- A small trim piece for the outside of each wheel of an indoor service robot. It hides the two screws that hold the wheel's cap, and gives the wheel a mark of colour that shows it turning.
- Datum: wheel axis, on the cap's flat outer face, which is about 95 mm across.
- The screws lie in two open wells, about 7.5 mm across, at 11 mm either side of the axis.
- The wheel turns at up to 205 rpm. The piece carries only its own weight.
- It must come off when the cap has to be removed.
- 1,200 a year.

Both screw wells have to be covered, with enough flat cap left round them to stick to. The wells span about 30 mm, so I make a round-ended strip 52 mm long and 20 mm wide. That leaves some 11 mm of bond at each end and 6 mm along the sides. Being longer than it is wide, it also shows the wheel's rotation, which a plain disc would not.

Amber acrylic 2 mm thick is coloured right through, so the cut edge needs no paint. A laser cuts it from sheet in one pass, with no tool to pay off for so plain an outline. The piece has no holes or clips: an adhesive backing holds it, and it can be prised off to reach the screws.

The model, in build123d:

```python
"""Hub badge."""

from functools import cache
from build123d import *

X, Y, Z = Vector(1, 0, 0), Vector(0, 1, 0), Vector(0, 0, 1)


def slot(a, b, width):
    with BuildSketch() as sketch:
        SlotCenterPoint((Vector(a) + Vector(b)) / 2, b, width)
    return sketch.sketch


def square_to(axis, at):
    """The sketch plane across an axis. Its coordinates are (y, z) across X, (x, z) across Y and (x, y) across Z."""
    return Plane.YZ.offset(at) if axis == X else Plane.XZ.offset(-at) if axis == Y else Plane.XY.offset(at)


def pad(sketch, axis, start, end, mode=Mode.ADD):
    extrude(square_to(axis, start) * sketch.face(), end - start, dir=axis, mode=mode)


@cache
def make_hub_badge():
    with BuildPart() as part:
        pad(slot((-16, 0), (16, 0), 20), Z, 0, 2)
    return part.part


result = make_hub_badge()
```
